- Middle body section of a mini servo; carries motor, position sensor and gear pins.
- Datum: centre of the servo's underside, x lengthwise, z up. Cover joins at z 1.8; top case at z 17.5, outline 28.5 × 13 mm.
- Motor Ø10 × 13, nose Ø3.5 × 0.5: axis x −5.95, front face z 16.5. Its pinion, Ø3.2, reaches z 18.7.
- Pins Ø1.16: x 0.2, foot z 14.3; x −6.1, foot z 19.3. Up to 20 N each.
- Wheel Ø10.15 drops onto the x 0.2 pin, down to z 17.7. A gear rests at z 20.7 on the other.
- Output journal Ø3.1: x 7.25, z 14.6 to 17.6, 28 N.
- Sensor below z 13.6, same axis, pilot Ø2.2; 1.4 mm screws at x 2.25, y ±3.4.
- Case screws, 1.4 mm, pass at x ±12.7, y ±4.95.
- Board 21.8 × 10.4, top z 3.5.
- Lead boot, neck 5.3 × 2.7: +x wall, z 5.3.
- Dust, vibration. 30,000 a year.

The second pin stands 0.15 mm from the motor's axis, so it can't be seated in the same floor as the first. I put a 1 mm deck at z 16.5 to 17.5 and a hood on it, 3.2 mm high, which bridges the pinion and holds that pin 1.4 mm deep. The hood is cut back 0.1 mm outside the wheel's tips, so the wheel can come down past it.

PA6-GF30, injection moulded with 0.5° draft, is stiff enough for these seats and forms them all in one shot. The mould core reaches through the 3.55 mm nose hole to shape the hood's underside.

Pin seats are octagons, 1.14 mm across flats. The flats crush a little, so they grip a 1.16 mm pin without splitting the boss. The journal runs in a 3.2 mm bore. A cradle 6 mm deep and 10.15 mm wide leaves a film of adhesive round the motor. Two ribs stop the board at z 3.5. The long screw holes narrow to 1.6 mm at mid-height, where two core pins meet.

The model, in build123d:

```python
"""Middle case."""

from math import radians, tan
from build123d import *

CASE_L, CASE_W, CASE_H = 28.5, 13, 28.5
CORNER_R = 0.8
SEAM_Z = 17.5  # main seam, and top of the gear deck
COVER_H = 1.8  # lower seam
WALL = 1
DRAFT = 0.5
LIP_T, LIP_H, LIP_GAP = 0.8, 0.8, 0.1  # locating lip at the main seam
LEAD_IN, INNER_R = 0.3, 0.3  # chamfer at the mouth of a seat, and radius in the corners of the shells
DECK_Z = SEAM_Z - WALL  # underside of the deck
RIB_T = 0.8
SLIP = 0.05
PLAY = 0.1
END_FLOAT = 0.2
SCREW_IN = 1.55  # from the outer faces
SCREW_CLEAR = 1.6
SCREW_PILOT = 1.1
POST_R = 1.5
POST_BLEND = 0.5
SCREW_WAIST_Z = (COVER_H + SEAM_Z) / 2  # where two core pins meet in each long hole
SCREW_GRID = (CASE_L - 2 * SCREW_IN, CASE_W - 2 * SCREW_IN, 2, 2)
MODULE = 0.3
FIRST_TEETH, WHEEL_TEETH, OUTPUT_TEETH, SMALL_TEETH, THIRD_TEETH = 33, 34, 35, 8, 12
SMALL_SHIFT = 0.5
TOPPING = 0.05  # off the wheels' diameter, so that their tips stay clear of the small pinions' base circle
FIRST_TIP = MODULE * (FIRST_TEETH + 2 - 2 * SMALL_SHIFT) - TOPPING
WHEEL_TIP = MODULE * (WHEEL_TEETH + 2 - 2 * SMALL_SHIFT) - TOPPING
OUTPUT_X = CASE_L / 2 - 7
MID_X = OUTPUT_X - MODULE * (THIRD_TEETH + OUTPUT_TEETH) / 2
OUTER_X = MID_X - MODULE * (SMALL_TEETH + WHEEL_TEETH) / 2  # the outer pin stands over the motor
MOTOR_X = MID_X - MODULE * (SMALL_TEETH + FIRST_TEETH) / 2
GEAR_BORE, PIN_PLAY, PIN_BOSS_D = 1.2, 0.04, 3  # bore of the gears on the pins, the pins' play in it, and the bosses round the pins' seats
PIN_D = GEAR_BORE - PIN_PLAY
MID_PIN_L = 14
PIN_GRIP, SEAT_FLATS = 0.02, 8  # the deck's seats have flats, which crush where the moulding comes out small
HOOD_D, HOOD_ROOM, HOOD_H, HOOD_SEAT = 5.4, 1.4, 3.2, 1.4  # carries the outer pin over the motor pinion
HOOD_RIB_L, HOOD_RIB_H, HOOD_RIB_ANGLE = 5, 2, 135
SECOND_Z = SEAM_Z + HOOD_H
MID_PIN_Z = CASE_H - END_FLOAT - MID_PIN_L
OUTER_PIN_Z = SECOND_Z - HOOD_SEAT
OUTPUT_Z = 14.6
DECK_BORE = 3.2
DECK_BOSS_D = 5.2
MOTOR_D = 10
MOTOR_L = 13
MOTOR_NOSE_D = 3.5
CRADLE_D, CRADLE_H, CRADLE_FRONT, CRADLE_BACK = 10.15, 6, 4, 2.5
POT_Z = 13.6
POT_PILOT_D = 2.2
POT_EAR_X = -5
POT_EAR_Y = 3.4
POT_EAR_D = 3
POT_PILOT_DEPTH = 3.5
BOARD_W = 10.4
BOARD_TOP = DECK_Z - MOTOR_L
BOARD_RIB_X, BOARD_GRIP = 9.4, 0.5
LEAD_Z = 5.3
BOOT_NECK = (5.3, 2.7)
FOOT = (Align.CENTER, Align.CENTER, Align.MIN)
HANG = (Align.CENTER, Align.CENTER, Align.MAX)


def lean(height):
    """What the draft takes off a side over that height."""
    return height * tan(radians(DRAFT))


def up(z):
    return Plane.XY.offset(z)


def down(z):
    return Plane(origin=(0, 0, z), x_dir=(1, 0, 0), z_dir=(0, 0, -1))


COVER_INSET = lean(SEAM_Z - COVER_H)  # the case is this much slimmer a side at the lower seam


def case_outline(plane, inset=0):
    with BuildSketch(plane) as plan:
        RectangleRounded(CASE_L - 2 * inset, CASE_W - 2 * inset, CORNER_R - inset)
    return plan.sketch


def case_room(plane, inset=0):
    """The inside of the case between its four screw posts."""
    with BuildSketch(plane) as plan:
        Rectangle(CASE_L - 2 * (WALL + inset), CASE_W - 2 * (WALL + inset))
        with GridLocations(*SCREW_GRID):
            Circle(POST_R + inset, mode=Mode.SUBTRACT)
        fillet(plan.vertices(), POST_BLEND)
    return plan.sketch


def drafted_room(z, top, inset=0):
    """The inside from its mouth at z up to top, narrowing by the draft."""
    with BuildPart() as room:
        extrude(case_room(up(z), inset), top - z)
        draft(room.faces().filter_by(Plane.XY, reverse=True), up(z), DRAFT)
        fillet(room.edges().group_by(Axis.Z)[-1], INNER_R)
    return room.part


with BuildPart() as case:
    # shell and deck
    extrude(case_outline(down(SEAM_Z)), SEAM_Z - COVER_H, taper=DRAFT)
    add(drafted_room(COVER_H, DECK_Z, COVER_INSET), mode=Mode.SUBTRACT)
    # lip for the top case, broken where the first wheel turns
    with BuildSketch(up(SEAM_Z)):
        add(case_room(Plane.XY, LIP_GAP))
        add(case_room(Plane.XY, LIP_GAP + LIP_T), mode=Mode.SUBTRACT)
        with Locations((MID_X, 0)):
            Rectangle(WHEEL_TIP, CASE_W, mode=Mode.SUBTRACT)
    extrude(amount=LIP_H)
    # motor cradle
    inner_w, inner_end, cradle_r = CASE_W - WALL, (CASE_L - WALL) / 2, CRADLE_D / 2
    with BuildSketch(down(DECK_Z).shift_origin((MOTOR_X, 0, DECK_Z))):
        Circle(MOTOR_D / 2 + WALL)
        Rectangle(MOTOR_D, inner_w - WALL, align=(Align.MIN, Align.CENTER), mode=Mode.INTERSECT)
        with Locations((-CRADLE_BACK, 0)):
            Rectangle(CRADLE_BACK + CRADLE_FRONT, inner_w, align=(Align.MIN, Align.CENTER))
        Rectangle(inner_end + MOTOR_X, WALL, align=(Align.MAX, Align.CENTER))
    extrude(amount=CRADLE_H, taper=DRAFT)
    # bosses under the deck: middle pin, output journal, potentiometer screws
    with Locations((MID_X, 0, DECK_Z)):
        Cylinder(PIN_BOSS_D / 2, DECK_Z - MID_PIN_Z + RIB_T, align=HANG)
    with BuildSketch(up(POT_Z)):
        with Locations((OUTPUT_X, 0)):
            Circle(DECK_BOSS_D / 2)
        with Locations((OUTPUT_X + POT_EAR_X, 0)), GridLocations(0, 2 * POT_EAR_Y, 1, 2):
            Circle(POT_EAR_D / 2)
        with Locations((OUTPUT_X + POT_EAR_X, 0)), GridLocations(0, POT_EAR_Y + inner_w / 2, 1, 2):
            Rectangle(POT_EAR_D, inner_w / 2 - POT_EAR_Y)
    extrude(amount=DECK_Z - POT_Z)
    with Locations((MOTOR_X, 0, DECK_Z)):
        Cone(cradle_r + lean(CRADLE_H), cradle_r, CRADLE_H, align=HANG, mode=Mode.SUBTRACT)
        with Locations((0, 0, -CRADLE_H)):
            Cone(cradle_r + LEAD_IN, cradle_r, LEAD_IN, align=FOOT, mode=Mode.SUBTRACT)
    # ribs that the board lies against
    rib_in = BOARD_W / 2 - BOARD_GRIP - lean(MOTOR_L)
    with BuildSketch(down(DECK_Z)):
        with Locations((BOARD_RIB_X, 0)), GridLocations(0, rib_in + inner_w / 2, 1, 2):
            Rectangle(WALL, inner_w / 2 - rib_in)
    extrude(amount=DECK_Z - BOARD_TOP, taper=DRAFT)
    # hood over the motor pinion, open toward the first wheel, which passes it on its way down the pin
    with BuildSketch(up(SEAM_Z)):
        with Locations((MOTOR_X, 0)):
            Circle(HOOD_D / 2)
            Rectangle(HOOD_D, HOOD_D, align=(Align.MAX, Align.CENTER), mode=Mode.INTERSECT)
        with Locations((OUTER_X, 0)):
            Circle(PIN_BOSS_D / 2)
        with Locations((MID_X, 0)):
            Circle(FIRST_TIP / 2 + PLAY, mode=Mode.SUBTRACT)
    extrude(amount=HOOD_H, taper=DRAFT)
    with Locations((MOTOR_X, 0, SEAM_Z)), PolarLocations(0, 2, HOOD_RIB_ANGLE, 2 * (360 - 2 * HOOD_RIB_ANGLE)):
        Box(HOOD_RIB_L, RIB_T, HOOD_RIB_H, align=(Align.MIN, Align.CENTER, Align.MIN))
    with Locations((MOTOR_X, 0, DECK_Z)):
        Cylinder((MOTOR_NOSE_D + SLIP) / 2, WALL + HOOD_ROOM, align=FOOT, mode=Mode.SUBTRACT)
    # seats of the pins and of the output journal
    for x, floor, mouth, lead_in in ((MID_X, MID_PIN_Z, SEAM_Z, LEAD_IN), (OUTER_X, OUTER_PIN_Z, SECOND_Z, LEAD_IN / 2)):
        flat = (PIN_D - PIN_GRIP) / 2
        with BuildSketch(up(floor).shift_origin((x, 0, floor))):
            RegularPolygon(flat, SEAT_FLATS, major_radius=False, rotation=180 / SEAT_FLATS)
        extrude(amount=mouth - floor, mode=Mode.SUBTRACT)
        with Locations((x, 0, mouth)):
            Cone(flat - SLIP, flat + lead_in, lead_in + SLIP, align=HANG, mode=Mode.SUBTRACT)
    with Locations((OUTPUT_X, 0, SEAM_Z)):
        Cylinder(DECK_BORE / 2, SEAM_Z - OUTPUT_Z + END_FLOAT, align=HANG, mode=Mode.SUBTRACT)
        Cone(DECK_BORE / 2, DECK_BORE / 2 + LEAD_IN, LEAD_IN, align=HANG, mode=Mode.SUBTRACT)
    # pilot and screw holes of the potentiometer
    with Locations((OUTPUT_X, 0, POT_Z)):
        Cylinder((POT_PILOT_D + PLAY) / 2, OUTPUT_Z - POT_Z, align=FOOT, mode=Mode.SUBTRACT)
        with Locations((POT_EAR_X, 0)), GridLocations(0, 2 * POT_EAR_Y, 1, 2):
            Cylinder(SCREW_PILOT / 2, POT_PILOT_DEPTH, align=FOOT, mode=Mode.SUBTRACT)
    # case screw holes, and the notch for the strain relief
    waist, half = SCREW_CLEAR / 2, SEAM_Z - SCREW_WAIST_Z
    with Locations((0, 0, SCREW_WAIST_Z)), GridLocations(*SCREW_GRID):
        Cone(waist, waist + lean(half), half, align=FOOT, mode=Mode.SUBTRACT)
        Cone(waist + lean(half), waist, half, align=HANG, mode=Mode.SUBTRACT)
    notch_h = LEAD_Z + BOOT_NECK[1] / 2 - COVER_H
    with BuildSketch(up(COVER_H)):
        with Locations((inner_end, 0)):
            Rectangle(2 * WALL, BOOT_NECK[0] + 2 * lean(notch_h))
    extrude(amount=notch_h, taper=DRAFT, mode=Mode.SUBTRACT)

result = case.part
```
